A draw latch pulls a scanner up against a drone's bracket, and its claw needs something firm to hook over. The datum is the line on which the claw bears, at the bracket's outer face; depth counts outward from that face.

The bracket is a flat upright wall, 68 mm wide, which runs 28 mm down from the datum. It has M3 nuts 16 mm either side of the middle, 11.5 mm below the line. The claw is 14 mm wide. Its front leg passes at a depth of 12.5 mm, and its tip lies between 5.3 and 6.5 mm and hangs 2 mm below the line.

It pulls straight down with 176 N, up to 218 N with the worst tolerances, and is opened daily in dust and rain. Two per aircraft, 200 a year.

The claw leaves a space 6 mm deep for whatever it grips. I put a lip 5 mm thick there, between depths of 7 and 12 mm, which gives 0.5 mm on each side. Behind it the block is cut down by 4 mm, so the tip, which hangs 2 mm down, never touches bottom.

At 218 N the lip carries 218 / (14 x 5) = 3 MPa. The pull acts about 9.5 mm off the bracket and tries to tip the block outward about its lower edge. With the block 19 mm high, the screws lie 7.5 mm above that edge and take about 140 N each.

A solid block 48 x 19 x 12 mm is simple to mill from 6061-T6 flat bar, in two set-ups. Bent sheet would need a stiffener to hold its lip as firmly. Two counterbores sink the M3 heads. Anodising hardens the face on which the steel claw rubs.

The model, in build123d:

```python
"""Latch keeper. Lies on its back; y = 0 is the lip that the latch's claw bears on."""

from build123d import *

UP = (Align.CENTER, Align.CENTER, Align.MIN)
SIDES = (1, -1)
M3_CLEAR = 3.4
KEEPER_W = 48
KEEPER_H = 19
KEEPER_T = 12
KEEPER_LIP = 5
KEEPER_STEP = 4
KEEPER_SCREW = (16, 11.5)
KEEPER_BORE_D, KEEPER_BORE = 6.5, 3.3


def keeper_outline():
    with BuildSketch() as outline:
        RectangleRounded(KEEPER_W, KEEPER_H, 4, align=(Align.CENTER, Align.MAX))
    return outline.sketch


with BuildPart() as keeper:
    extrude(keeper_outline(), amount=KEEPER_T)
    Box(KEEPER_W + 2, 2 * KEEPER_STEP, KEEPER_T - KEEPER_LIP, align=UP, mode=Mode.SUBTRACT)
    with Locations(*[(s * KEEPER_SCREW[0], -KEEPER_SCREW[1], KEEPER_T) for s in SIDES]):
        CounterBoreHole(M3_CLEAR / 2, KEEPER_BORE_D / 2, KEEPER_BORE)

result = keeper.part
```
